Between the two seals of a small rudder shaft there has to be something that guides the shaft, holds up the outer seal and closes in the inner one. The shaft is ground stainless steel, 5.98 mm across, and swings ±30° at up to 60° a second. The seat is a hard-anodised bore of 11.96 mm, 7 mm deep; take its floor as datum. Under the floor lies the inner seal's gland, whose mouth is 9.0 mm wide. On top goes a PTFE lip seal, 12 mm outside and 3.6 mm long, with the sea at 121 bar above it, so about 1,030 N presses down. PTFE creeps into any wide gap. The space is normally dry, but salt water may reach it if the lip seal weeps. Forty a year are needed.

PTFE under 121 bar flows into gaps, so the clearance round the shaft decides this part. I ream the bore to 6.03 mm, which leaves 0.025 mm a side around the 5.98 shaft. A gap that small needs a material that runs on stainless steel without seizing and survives salt water: phosphor bronze.

The outside is 11.92 mm, a slide fit in the 11.96 bore. Outside and bore are cut in one chucking, so they stay concentric. A side load on the rudder can still lean the shaft on the bush, and the gap then opens to 0.05 mm on the far side; that is the figure to hold against the seal maker's limit at 121 bar. At 3 mm thick, bush and seal together take 6.6 of the 7 mm.

A 0.3 mm chamfer on the lower outer edge clears the corner of the seat. The bush then rests on a ring from 9.0 to 11.3 mm, about 37 mm², so the seal's 1,030 N gives 28 MPa, which anodised aluminium and bronze both bear. The same flat underside closes the inner gland.

The model, in build123d:

```python
"""Gland bush. Guides the stock between its seals. It backs the first across a gap of 0.025, and closes the gland of the second."""

from build123d import *

HARD_COAT = 0.02  # what hard anodising of 40 microns adds to the seat's wall; the bush is bare bronze, and its radius is cut smaller by this one coat
STOCK_SEAL_D = 12
GLAND_BUSH_L = 3
GLAND_BUSH_BORE = 6.03
HANG, STAND = (Align.CENTER, Align.CENTER, Align.MAX), (Align.CENTER, Align.CENTER, Align.MIN)


def bore(d, depth, lead_in=0.0):
    Cylinder(d / 2, depth, align=HANG, mode=Mode.SUBTRACT)
    if lead_in:
        Cone(d / 2, d / 2 + lead_in, lead_in, align=HANG, mode=Mode.SUBTRACT)


with BuildPart() as bush:
    Cylinder(STOCK_SEAL_D / 2 - 0.02 - HARD_COAT, GLAND_BUSH_L, align=STAND)
    chamfer(bush.edges().sort_by(Axis.Z)[0], 0.3)
    with Locations((0, 0, GLAND_BUSH_L)):
        bore(GLAND_BUSH_BORE, GLAND_BUSH_L)

result = bush.part
```
